In a misting robot, this ring encloses a basin of weak hypochlorous acid and hangs its polypropylene floor and the liquid, up to 3 kg, from a plate 138 mm above the floor's shoulder, our datum. The floor enters with a spigot of 187.7 mm, 3 high, and a lift-out hood enters 14 mm from above with one of 187.7, whose 183 x 3 O-ring lies 7 mm below the plate; the plate has six M5 clearance holes on radius 104, from 15° in steps of 60°, and three M4 screw tips reach 11 mm below it on the same radius at 45°, 165° and 285°. An air spigot of 49.6 mm with a 46 x 2.5 O-ring, 101 mm from the axis, enters at 0° and height 96, an 11.9 mm feed pipe at 270° and height 80, where a neighbour stands 113 mm from the axis; we need 200 a year.

The ring has to seal, carry threads and weld to the polypropylene floor, so it is polypropylene too. Thick pipe, 225 mm outside with a 20.5 mm wall, saves boring out solid rod. As delivered it can measure 227.1 mm outside, and would then run 0.55 mm into the neighbour at 113 mm; turned to 225 mm, it clears it by 0.5 mm.

On the lathe it is faced to 138 mm, turned to 225 mm outside and bored to 188 mm at both ends. The lower seat takes the floor's spigot. The upper one is 16 mm deep and squeezes the hood's ring to 2.5 mm, about 17%.

The thick wall leaves 6 mm of plastic outside the six M5 threads, which are 16 mm deep. The hood screws' tips get blind holes, 5 mm wide and 13 deep, so they open no leak.

The air inlet is a 50 mm hole that squeezes its ring by 20%. Its mouth is countersunk to 58 mm, because the outside is curved and the ring must be led in all round. The feed pipe gets a plain 12 mm hole, to be welded.

CAD program (OpenSCAD, mm):

```openscad
// Basin wall.

$fn = 96;

TANK_PLATE_Z = 480;
BASIN_D = 225;  // DIN 8077 pipe, whose bore is 186.1 at most: both seats clean up
BASIN_WALL = 20.5;
BASIN_SEAT_D = 188;
BASIN_SEAT_L = 16;
BASIN_Z = 320;
BASIN_FLOOR_T = 25;
BASIN_REBATE = 3;
BASIN_FLOOR_TOP = BASIN_Z + BASIN_FLOOR_T;
BASIN_WALL_Z = BASIN_FLOOR_TOP - BASIN_REBATE;
BASIN_SCREW_R = 104;
BASIN_SCREW_TURN = 15;
BASIN_SCREW_DEEP = 16;
INLET_Z = 438;
INLET_D = 50;
INLET_MOUTH_D = 58;
HOOD_SCREW_TURN = 45;
HOOD_SCREW_ROOM = [5, 13];
FEED_PIPE_D = 12;
FEED_PIPE_Z = 422;
M5_PITCH = 0.8;

height = TANK_PLATE_Z - BASIN_WALL_Z;
bore = BASIN_D / 2 - BASIN_WALL;
seat = BASIN_SEAT_D / 2;
eps = 0.01;

// Children spread evenly on the screw circle, on the top face.
module screws(count, start) {
    for (k = [0 : count - 1])
        rotate([0, 0, start + 360 * k / count])
            translate([BASIN_SCREW_R, 0, height])
                children();
}

// The room of a blind hole below z = 0, with the drill's point.
module drilled(d, deep) {
    rotate_extrude()
        polygon([[0, eps], [0, -deep - 0.3 * d], [d / 2, -deep], [d / 2, eps]]);
}

// The room of a blind tapped hole below z = 0.
module tapped(d, pitch, deep) {
    drilled(d - pitch, deep + 3 * pitch);
    translate([0, 0, -deep])
        cylinder(d = d, h = deep + eps);
    translate([0, 0, -1])
        cylinder(r1 = d / 2 - 0.6, r2 = d / 2 + 0.4 + eps, h = 1 + eps);
}

// The room of a through hole below z = 0, with a 90 degree countersink.
module countersunk(d, mouth_d, deep) {
    rotate_extrude()
        polygon([
            [0, -deep], [d / 2, -deep], [d / 2, -(mouth_d - d) / 2],
            [mouth_d / 2, 0], [mouth_d / 2, eps], [0, eps]
        ]);
}

module pipe() {
    rotate_extrude($fn = 360)
        polygon([
            [seat + 0.5, 0],
            [BASIN_D / 2, 0],
            [BASIN_D / 2, height],
            [seat + 1, height],
            [seat, height - 1],
            [seat, height - BASIN_SEAT_L],
            [bore, height - BASIN_SEAT_L - seat + bore],
            [bore, BASIN_REBATE + 1 + seat - bore],
            [seat, BASIN_REBATE + 1],
            [seat, 0.5]
        ]);
}

difference() {
    pipe();

    screws(6, BASIN_SCREW_TURN)
        tapped(5, M5_PITCH, BASIN_SCREW_DEEP);

    translate([BASIN_D / 2, 0, INLET_Z - BASIN_WALL_Z])
        rotate([0, 90, 0])
            countersunk(INLET_D, INLET_MOUTH_D, 2 * BASIN_WALL);

    screws(3, HOOD_SCREW_TURN)
        drilled(HOOD_SCREW_ROOM[0], HOOD_SCREW_ROOM[1]);

    translate([0, -BASIN_D / 2 - eps, FEED_PIPE_Z - BASIN_WALL_Z])
        rotate([-90, 0, 0])
            cylinder(d = FEED_PIPE_D, h = 2 * BASIN_WALL + eps);
}
```
